The white skull of a toy dinosaur: a cover that a five-year-old pushes onto the inner head and pulls off. One colour, at most three slides in the mould, 200,000 a year. Datum in mm: x back from the nose, y up from the floor, z from the centre plane.

It goes on rearward, 12 degrees downward. The head under it is 31.6 wide, but its eye lenses, Ø21.6 at (50.5, 91.5), reach z ±19.6. They must show. The jaw turns at (53, 70.5), in lugs on the head that reach z ±19.5. Barbs on the head can catch at z 21, about 4.5 behind (68.6, 97).

An infrared pair looks out along the same slope at (18.7, 100.2), from a holder 6 high and 10 wide, whose face stands 5.4 behind that point. A hinged crest with a knuckle 12 wide clips onto a Ø3.8 bar at (37.7, 112.6) and reaches through the top to a button at x 52. Each side carries two fins on Ø2.6 bars, 10 long, at z 21.4: (68.6, 97) raked 19 degrees and (68.5, 73.4) raked -8.

One piece avoids a seam across the face and a joint that a child could split. It is injection moulded in white ABS.

The way it slides on also sets the way its core draws: rearward along the 12-degree slope. The inside is 39.9 mm wide at the fins' bars and widens to the rear, so it clears the lenses, 39.2 mm over both, by about 0.3 mm a side.

The bars for crest and fins are moulded in place. To free them, grooves run off from each fin bar along the directions in which the tool pulls. The mould's halves close from the flanks; the core, one slide forward and a forked one downward make up the three that are allowed.

The windows round the upper fins' bars double as catches for the head's barbs, so no separate latch is needed. The crown is open under the crest for its post. A sleeve behind the forehead's window takes the nose of the infrared holder.

The part in CadQuery (millimetres):

```python
"""Skull. One moulding, which slides onto the inner head from the front and clicks at the upper fins' windows."""

import math
import cadquery as cq

SIDE = cq.Location(cq.Plane.named("XZ"))
ACROSS = cq.Location(cq.Plane.named("YZ"))
WALL = 1.8
DRAFT = 1.0
HOOD, SKULL_DRAW = (18.7, 100.2), -12  # the window on the forehead, and the slope along which the infrared pair looks out of it and the skull slides on
HOLDER = (3, 5)
HOLDER_ENDS = (5.4, 19.4, 20.8)
SKULL_Z, SKULL_INSIDE = 22.4, 19.95
JAW = (53, 70.5)
CREST = (37.7, 112.6)
KNUCKLE_Z = 6
CREST_BAR_D = 3.8
FIN_BAR_D = 2.6
FIN_BAR_Z = 21.4
FIN_BAR_LENGTH = 10
UPPER_FIN = (68.6, 97)
UPPER_FIN_RAKE = 19
LOWER_FIN = (68.5, 73.4)
LOWER_FIN_RAKE = -8


def polar(r, degrees, about=(0, 0)):
    return about[0] + r * math.cos(math.radians(degrees)), about[1] + r * math.sin(math.radians(degrees))


def bearing_of(a, b):
    return math.degrees(math.atan2(b[1] - a[1], b[0] - a[0]))


def lean(depth, draft=DRAFT):
    return abs(depth) * math.tan(math.radians(draft))


def outline(points, inset=0.0, z=0.0):
    """A closed outline through corners (x, y) or (x, y, radius), moved in by inset, at the height z."""
    corners = [cq.Vector(p[0], p[1], z) for p in points]
    n = len(corners)
    hand = math.copysign(1, sum(corners[k - 1].cross(corners[k]).z for k in range(n)))
    ways = [(corners[(k + 1) % n] - corners[k]).normalized() for k in range(n)]
    inward = [cq.Vector(-w.y, w.x, 0) * hand for w in ways]
    corners = [c + (inward[k - 1] + inward[k]) * (inset / (1 + inward[k - 1].dot(inward[k]))) for k, c in enumerate(corners)]
    turns = [math.atan2(ways[k - 1].cross(ways[k]).z, ways[k - 1].dot(ways[k])) for k in range(n)]
    radii = [max(p[2] - inset * hand * math.copysign(1, t), 0.2) if len(p) > 2 else 0 for p, t in zip(points, turns)]
    legs = [r * math.tan(abs(t) / 2) for r, t in zip(radii, turns)]
    fits = [min(1, 0.96 * (corners[(k + 1) % n] - corners[k]).Length / (legs[k] + legs[(k + 1) % n] + 1e-9)) for k in range(n)]
    legs = [leg * min(fits[k - 1], fits[k]) for k, leg in enumerate(legs)]
    edges = []
    for k, c in enumerate(corners):
        if legs[k]:
            edges.append(cq.Edge.makeTangentArc(c - ways[k - 1] * legs[k], ways[k - 1], c + ways[k] * legs[k]))
        edges.append(cq.Edge.makeLine(c + ways[k] * legs[k], corners[(k + 1) % n] - ways[k] * legs[(k + 1) % n]))
    return cq.Wire.assembleEdges(edges)


def plate(points, z0, z1, inset=0.0):
    return cq.Solid.extrudeLinear(cq.Face.makeFromWires(outline(points, inset, z0)), cq.Vector(0, 0, z1 - z0))


def drafted(points, z0, z1, inset=0.0, edge=0.0, draft=DRAFT):
    """The outline at z0, narrowing toward z1 by the draft; edge bevels the far rim."""
    top, way = inset + lean(z1 - z0, draft), math.copysign(1, z1 - z0)
    levels = [(inset, z0), (top, z1 - way * edge), (top + edge, z1)] if edge else [(inset, z0), (top, z1)]
    return cq.Solid.makeLoft([outline(points, *level) for level in levels], True)


def box_outline(x0, x1, y0, y1, r=0):
    return [(x, y, r) if r else (x, y) for x, y in ((x0, y0), (x1, y0), (x1, y1), (x0, y1))]


def bar_outline(a, b, width, r=None):
    """A bar from a to b with round ends, or with corners of radius r."""
    way, half = bearing_of(a, b), width / 2
    return [(*polar(half * math.sqrt(2), way + turn, end), r or half) for end, turn in ((a, 135), (a, 225), (b, -45), (b, 45))]


def block(x0, x1, y0, y1, z0, z1):
    return cq.Solid.makeBox(x1 - x0, y1 - y0, z1 - z0, cq.Vector(x0, y0, z0))


def behind(body, point, normal):
    """What of the body lies behind the plane through point."""
    return body.cut(cq.Solid.makeCylinder(1000, 1000, point, normal))


def turned(profile, at=(0, 0)):
    """A solid of revolution about Z through corners (r, z) or (r, z, radius)."""
    face = cq.Face.makeFromWires(outline(profile).moved(SIDE))
    return cq.Solid.revolve(face, 360, cq.Vector(0, 0, 0), cq.Vector(0, 0, 1)).moved(cq.Location((*at, 0)))


def peg(at, d, z0, z1, draft=0.0, tip=0.0):
    """A round peg of diameter d at z0 that narrows toward z1 by the draft; tip is its lead-in."""
    r, way = d / 2 - lean(z1 - z0, draft), math.copysign(1, z1 - z0)
    end = [(r, z1 - way * tip), (r - tip, z1)] if tip else [(r, z1)]
    return turned([(0, z0), (d / 2, z0), *end, (0, z1)], at)


def faceted(facets, radius, wall=0.0):
    """The body behind flat facets (point, outward normal), its edges rounded; with wall, the room inside it."""
    body = block(-300, 300, -300, 300, -300, 300)
    for point, normal in facets:
        normal = cq.Vector(*normal).normalized()
        body = behind(body, cq.Vector(*point) - normal * radius, normal)
    # The shell round the sharp body has an outer and an inner skin
    skins = body.Solids()[0].shell([], radius - wall).Shells()
    return cq.Solid.makeSolid(max(skins, key=lambda s: s.BoundingBox().DiagonalLength))


def skin_loft(sections, wall=0.0):
    """A smooth body along X through (x, corners (y, z, radius)); with wall, the room inside it."""
    return cq.Solid.makeLoft([outline(corners, wall, x).moved(ACROSS) for x, corners in sections])


def far_side(z=0.0):
    """All that lies behind the plane Z = z."""
    return block(-300, 300, -300, 300, z - 100, z)


def fin_frame(at, rake):
    """X back along the cheek, Y along the bar that a fin clips onto."""
    return cq.Location((*at, FIN_BAR_Z), (0, 0, 1), rake)


FIN_FRAMES = [fin_frame(UPPER_FIN, UPPER_FIN_RAKE), fin_frame(LOWER_FIN, LOWER_FIN_RAKE)]
FIN_WINDOWS = [(-4.6, 4.6), (-6, 4.6)]  # from X, to X
GROOVE_Z, GROOVE_REACH = FIN_BAR_Z - 0.3, 1.8  # the floor of the grooves inside the skull that run off from the fins' bars, and their width at a bar's top


def draw_frame(at):
    """X back along the way that the skull slides on."""
    return cq.Location((*at, 0), (0, 0, 1), SKULL_DRAW)


def tunnel(rows):
    """A body along the infrared pair's line of sight, through (distance behind the window, half height, half width)."""
    sections = [outline(box_outline(-h, h, -w, w, 0.6), 0, s).moved(ACROSS) for s, h, w in rows]
    return cq.Solid.makeLoft(sections, True).moved(draw_frame(HOOD))


SNOUT = [((-0.7, 82.3, 0), (-0.82, 0.54, 0.17)), ((7.2, 82.5, 11.3), (-0.59, 0.46, 0.66)), ((8, 95.2, 0), (-0.14, 0.98, 0.15)), ((31.3, 96, 19.9), (-0.33, 0.3, 0.9)),
         ((33, 86.3, 21.6), (-0.18, -0.055, 0.985)), ((-0.7, 81, 0), (-0.68, -0.72, 0.16)), ((0, 60, 0), (0, -1, 0.03)), ((36, 97, 0), (0.8, 0.6, 0.05)), ((47, 0, 0), (1, 0, 0.03)), ((0, 0, -12), (0, 0, -1))]
LIP = [((0.5, 76, 0), (-1, 0, 0.12)), ((3.6, 76, 8), (-0.72, -0.05, 0.69)), ((16, 70, 15.2), (-0.2, -0.12, 0.97)), ((4.5, 68.3, 0), (-0.66, -0.73, 0.2)), ((0, 58, 0), (0, -1, 0.03)),
       ((4, 84, 0), (-0.75, 1, 0.75)), ((34, 0, 0), (1, 0, 0.03)), ((0, 0, -15), (0, 0, -1))]
CRANIUM = [((0, 0, SKULL_Z), (0, 0, 1)), ((19, 96, 0), (-0.63, 0.77, 0.07)), ((30.5, 97, 19), (-0.6, 0.62, 0.5)), ((37, 109.6, 0), (-0.3, 0.95, 0.06)), ((83, 118.4, 0), (-0.08, 1, 0.04)),
           ((89, 0, 0), (1, 0, 0.03)), ((41, 82, SKULL_Z), (-0.3, -0.06, 0.95)), ((20, 90, 0), (-0.8, -0.6, 0.05)), ((0, 52, 0), (0, -1, 0.03)), ((0, 0, -12), (0, 0, -1))]
BROW = [(29.5, 92.5, 96.5, 19.6), (35, 97, 104.8, 22.6), (43, 102.3, 110.3, 24.4), (53, 106.8, 114.3, 25.2), (63, 109.8, 116.7, 25.4), (74, 111.6, 118, 24.6), (86, 113, 118.7, 23.1)]  # x, lower edge, top, Z
CHEEK_RIDGE = [(38, 85, 20.4), (45, 80.3, 23.2), (53, 79.6, 24), (61, 82.2, 24), (69, 85, 23.8), (77, 87.3, 23.2), (83, 89, 22.4)]  # x, height, Z
EYE_OPENING = [(35.5, 93.5, 0.6), (43.3, 99.5, 12), (53.2, 104, 3), (60.6, 100.8, 3), (61.3, 86, 4), (53, 82, 9), (44, 82.6, 5), (39.3, 90.6, 3)]
BAR_EDGE = (84.5, 118.4)  # of the bevel on the skull's rear bar, where it is fed
SKULL_HEM = [(-5, 64.1), (9, 66.3), (21.5, 67.3, 0.5), (22.2, 68.1, 0.4), (24.4, 66.7, 0.6), (29.2, 67.1, 0.6), (30.7, 71.2, 0.5), (35.8, 68.5, 0.8), (40.7, 69, 0.8), (42.7, 73.3, 0.5), (45, 73.3, 0.5),
             (45.4, 66, 5), (50.2, 62.8, 0.5), (50.8, 60.2, 0.8), (55.7, 58.7, 1), (68.5, 64.3, 2), (75.2, 68.2, 2), (76.6, 82, 2), (83.3, 86.4, 1), (84, 91.5, 3), (81.5, 108, 2), (84.5, 110, 1), BAR_EDGE, polar(15, 180 + SKULL_DRAW, BAR_EDGE), (70, 125), (95, 125), (95, 45), (-5, 45)]
LIP_LAND = [(8.2, -1), (11.4, 10.8, 3), (20, 12.3), (20, -1)]  # X, Z: blunts the lip's inner edge
CROWN_X, CROWN_Z, BAR_UNDER = (38.4, 77), 17.4, 115  # the opening under the crest, and the foot of the bar behind it
CHEEK_PANEL = [(19.2, 73.2, 1.3), (42, 76.8, 1.3), (33.3, 88.4, 1.5)]
NOSTRIL = [(-6.8, 3.6, 1.3), (1, -6, 1.5), (7.2, 4.3, 1.3)]
NOSTRIL_PLANE = cq.Plane(origin=(9.3, 87.8, 9.5), xDir=(0.745, 0, 0.667), normal=(-0.59, 0.46, 0.66))
GILLS = [(9.7, 77.8), (11, 76.5), (12.3, 75.2)]


def brow():
    return skin_loft([(x, [(low - 3.5, 12, 1), (low - 2.2, z - 5, 1.2), (low, z + 0.5, 1.2), (top - 1, z - 1, 2.4), (top + 0.3, 12, 1)]) for x, low, top, z in BROW])


def fin_bar():
    return peg((0, 0), FIN_BAR_D, -FIN_BAR_LENGTH / 2 - 1.2, FIN_BAR_LENGTH / 2 + 1.2).moved(SIDE)


def crest_lug():
    return [turned([(0, -1), (3.55, -1), (3.35, KNUCKLE_Z + 3.7, 0.9), (0, KNUCKLE_Z + 3.9)], CREST), drafted(box_outline(35, 38.6, 105, CREST[1], 0.5), -1, KNUCKLE_Z + 2.2)]


def skull_skin():
    """The left half, as seen from outside."""
    skin = (
        cq.Workplane(obj=faceted(CRANIUM, 3))
        .union(cq.Workplane().add([faceted(SNOUT, 2.4), faceted(LIP, 5)]))
        .union(brow())
        .union(skin_loft([(x, [(y - 4.5, z - 3.6), (y - 0.2, z + 0.4, 2), (y + 2.6, z - 3.6)]) for x, y, z in CHEEK_RIDGE]))
        .cut(cq.Workplane(obj=plate([(79.6, 120), (85.6, 111), (90, 111), (90, 120)], -20, 30)).intersect(cq.Workplane(obj=block(79, 91, 100, 130, 20.5, 31))))
        .union(drafted([(75, 116.4), (75, 118.7), (86, 119.3), (86, 116.4)], -1, 14))
        # Hood on the forehead
        .union(drafted([(HOOD[0], 95), (HOOD[0], 103.8, 1), (33, 105.8), (33, 99)], -1, 6.5, edge=0.7, draft=2))
        # Round boss over the jaw's pivot
        .union(turned([(0, 18), (7.7, 18), (7.5, 23, 0.8), (6.3, 23.3, 0.3), (5.7, 27, 1.4), (2.9, 27, 0.6), (2, 25.2, 0.4), (1.8, 22.8, 0.4), (0, 22.8)], JAW))
        .union(cq.Workplane().add([drafted(bar_outline(polar(6, a, JAW), polar(9, a - 8, JAW), 1.2), 21, 24) for a in (72, 108)]))
        .union(cq.Workplane().add(crest_lug()))
        # Recesses for the cheek and nostril stickers, and the gills
        .cut(cq.Workplane(obj=drafted(CHEEK_PANEL, 26, 15, inset=-0.8, draft=6).cut(faceted(SNOUT, 2.4, 0.8))))
        .cut(cq.Workplane(obj=drafted(NOSTRIL, 0.6, -0.8, inset=-1.5, draft=50).moved(cq.Location(NOSTRIL_PLANE))))
        .cut(cq.Workplane().add([drafted(bar_outline(at, polar(3.4, 52, at), 0.9), 20, 12, draft=0.6).cut(faceted(SNOUT, 2.4, 0.4)) for at in GILLS]))
        # Seam down the lip
        .cut(cq.Workplane(obj=plate([(-2, 60), (12, 60), (3, 78.6), (-2, 78.6)], -1, 0.25).cut(faceted(LIP, 5, 0.2))))
        # Hem with the upper teeth, the eye, and the windows with the bars for the fins
        .cut(cq.Workplane().add([drafted(SKULL_HEM, 28, -1, inset=-0.2, draft=0.7), drafted(EYE_OPENING, 27, 17)]))
    )
    for frame, window in zip(FIN_FRAMES, FIN_WINDOWS):
        opening = drafted(box_outline(*window, -FIN_BAR_LENGTH / 2, FIN_BAR_LENGTH / 2), -3, 4, inset=0.03, draft=-0.6)
        skin = skin.cut(opening.moved(frame)).union(fin_bar().moved(frame))
    catch = plate([(FIN_WINDOWS[0][0] + u, z) for u, z in ((0.1, 0.2), (-1, 1.1), (0.1, 1.1))], 0.2 - FIN_BAR_LENGTH / 2, FIN_BAR_LENGTH / 2 - 0.2)
    return skin.cut(catch.moved(FIN_FRAMES[0] * SIDE)).cut(far_side())


def flared(points, at, slope, z, low=-1):
    """A prism up to z at the place at, whose top rises by the draft toward slope."""
    return behind(plate(points, low, z + 2), cq.Vector(*at, z), cq.Vector(*polar(-lean(1, 0.6), slope), 1))


def bar_groove(frame, slope, at, side):
    """Runs off from a fin's bar toward slope, so that the mould reaches under its rear (1) or front (-1) side."""
    low, high, corner = [(frame * cq.Location((u, s * FIN_BAR_LENGTH / 2, 0))).toTuple()[0][:2] for u, s in ((0, -1), (0, 1), (side * GROOVE_REACH, 1))]
    groove = flared([low, high, corner, polar(80, slope + side * 0.6, corner), polar(80, slope - side * 0.6, low)], at, slope, GROOVE_Z, 17)
    return groove.cut(*[fin_bar().moved(other) for other in FIN_FRAMES])


def between_lugs(way):
    """Round the crest's bar, toward the rear (1) or the front (-1)."""
    side = [(0, -3.6), (0, 12), (-80, 12), (-80, -3.6)] if way < 0 else [(0, -7), (0, 6), (8, 6), (8, -7)]
    return flared(side, (0, 0), 90 - 90 * way, KNUCKLE_Z + 0.3).moved(draw_frame(CREST)).cut(peg(CREST, CREST_BAR_D, -2, 9))


def crown_level(x):
    return x, BAR_UNDER + (x - CROWN_X[1]) * math.tan(math.radians(SKULL_DRAW))


def skull_rooms():
    """What opens to the rear, to the front and downward, in the left half."""
    (h, w), face, (x0, x1) = HOLDER, HOLDER_ENDS[0], CROWN_X
    limits = [((125, 0, 0), (1, 0, 0)), ((0, 20, 0), (0, -1, 0)), ((0, 0, -12), (0, 0, -1)), ((0, 0, 30), (0, 0, 1))]
    forward = lambda facets: [facet for facet in facets if facet[1][0] < 0] + limits
    rear = (
        cq.Workplane(obj=faceted(forward(CRANIUM), 3, WALL))
        .union(cq.Workplane().add([faceted(forward(SNOUT), 2.4, WALL), faceted(forward(LIP + SNOUT[2:3]), 5, WALL)]))
        .union(plate(LIP_LAND, -70, -50).moved(SIDE))
        .intersect(cq.Workplane(obj=flared([(-5, 62), polar(125, SKULL_DRAW - 1, (-5, 62)), (120, 130), (-5, 130)], UPPER_FIN, SKULL_DRAW, SKULL_INSIDE)))
        .union(cq.Workplane(obj=flared([(x0, 104), (x1 + 3, 100), crown_level(x1 + 3), crown_level(x0)], (x0, 110), SKULL_DRAW, CROWN_Z).cut(*crest_lug())))
        # Sleeve behind the hood, which takes the nose of the sensors' holder
        .cut(tunnel([(0, h + 1.5, w + 1.5), (face + 3.5, h + 1.3, w + 1.3)]))
        .union(cq.Workplane().add([between_lugs(1), tunnel([(face, h - 0.05, w - 0.05), (30, h + 0.35, w + 0.35)])]))
        .union(cq.Workplane().add([bar_groove(frame, SKULL_DRAW, at, 1) for frame, at in zip(FIN_FRAMES, (UPPER_FIN, LOWER_FIN))]))
    )
    front = (
        cq.Workplane(obj=tunnel([(-45, h, w + 0.7), (0, h - 0.5, w + 0.1), (face, h - 1.1, w - 1.1)]))
        .union(cq.Workplane(obj=between_lugs(-1)))
        .union(cq.Workplane(obj=flared([crown_level(x1), (x1 + 0.6, 122), polar(110, 180 + SKULL_DRAW, (x1, 122)), crown_level(-30)], (x1, BAR_UNDER), 180 + SKULL_DRAW, CROWN_Z + lean(x1 - x0, 0.6))))
    )
    upper, lower = [bar_groove(frame, SKULL_DRAW - 90, polar(6, 90, LOWER_FIN), -1) for frame in FIN_FRAMES]
    down = cq.Workplane(obj=upper).union(cq.Workplane(obj=lower))
    return rear, front, down


skull = skull_skin()
for room in skull_rooms():
    skull = skull.cut(room)

result = skull.mirror("XY", union=True)
```
